Each skid under a 5.6 kN towed body is a 38.1 mm tube runner, and this wall joins its inboard flank to the hull, carrying up to 2.8 kN when the body is set down hard. In side view, from the hull's fore end and the floor, the runner's centreline lies at height 19, turns up at 20 mm aft and at 1,710 mm aft with 65 mm bends, the aft leg leaning 22 degrees forward; the wall's inboard face is 17 mm from the runner's mid-plane, where the hull's underside is at height 184.5. Three 139.7 mm tubes cross it at height 110, 144, 349 and 554 mm aft, 31.75 mm cross tubes butt against it at height 90, 53 and 1,650 mm aft, the space behind must flood, and four are needed a year.

The wall has to fill a long loop and take weight in its own plane, which suits a flat sheet. I cut it from 3.04 mm 316 by laser and weld it to runner and hull.

Its edge follows the runner 13 mm from the tube's centreline, on the loop's inner side, where a sheet this far off the mid-plane meets the round tube. That puts the lower edge at height 32 and makes the wall about 152 mm tall. The top is straight, because the hull's underside does not change along the skid.

If the whole 2.8 kN landed on 100 mm of length, the sheet would bear 9 MPa. A strip of this height buckles at about 63 MPa, so it needs no stiffeners.

The three large holes are 140 mm, which leaves 0.3 mm for sliding the tubes in before welding. The cross tubes butt on plain sheet and need no holes. Six 11 mm holes let the space behind flood.

CAD program (CadQuery, mm):

```python
"""Inner skid wall."""

import math
import cadquery as cq

SHEET_T = 3.04
HALF_WIDTH = 485
BOTTOM = 112
BILGE_R = 280
BILGE_Y = HALF_WIDTH - BILGE_R
BILGE_Z = BOTTOM + BILGE_R
SKID_Y, SKID_W, SKID_X = 410, 34, (-20, -1710)
RUNNER_D = 38.1
RUNNER_R = 65
RUNNER_AFT_BEND = 112
SLEEVE_D = 139.7
SLEEVE_Z = 110
SLEEVE_X = (-144, -349, -554)
SKID_HOLE, SKID_HOLES = 11, [(-250, 152), (-450, 152), (-712, 152), (-1033, 152), (-1157, 116), (-1402, 116)]


def bilge_z(y):
    return BILGE_Z - math.sqrt(BILGE_R ** 2 - (y - BILGE_Y) ** 2)


def skid_wall(top, thickness):
    """Fills the runner's loop up to the bilge."""
    inset = math.sqrt((RUNNER_D / 2) ** 2 - (SKID_W / 2 - SHEET_T) ** 2) + 0.05
    radius, bend_z, lean = RUNNER_R - inset, RUNNER_D / 2 + RUNNER_R, math.tan(math.radians(RUNNER_AFT_BEND - 90))
    fore_x, aft_x = SKID_X[0] - RUNNER_R, SKID_X[1] + RUNNER_R

    def on_bend(x, angle):
        a = math.radians(angle)
        return x + radius * math.cos(a), bend_z + radius * math.sin(a)

    aft_end = on_bend(aft_x, 270 - RUNNER_AFT_BEND)
    return (
        cq.Workplane("XY")
        .moveTo(aft_x, bend_z - radius)
        .lineTo(fore_x, bend_z - radius)
        .threePointArc(on_bend(fore_x, 315), (fore_x + radius, bend_z))
        .lineTo(fore_x + radius, top)
        .lineTo(aft_end[0] + lean * (top - aft_end[1]), top)
        .lineTo(*aft_end)
        .threePointArc(on_bend(aft_x, 270 - RUNNER_AFT_BEND / 2), (aft_x, bend_z - radius))
        .close()
        .extrude(thickness)
        .pushPoints([(x, SLEEVE_Z) for x in SLEEVE_X])
        .circle(SLEEVE_D / 2 + 0.15)
        .cutThruAll()
        .pushPoints(SKID_HOLES)
        .circle(SKID_HOLE / 2)
        .cutThruAll()
    )


result = skid_wall(bilge_z(SKID_Y - SKID_W / 2), SHEET_T)
```
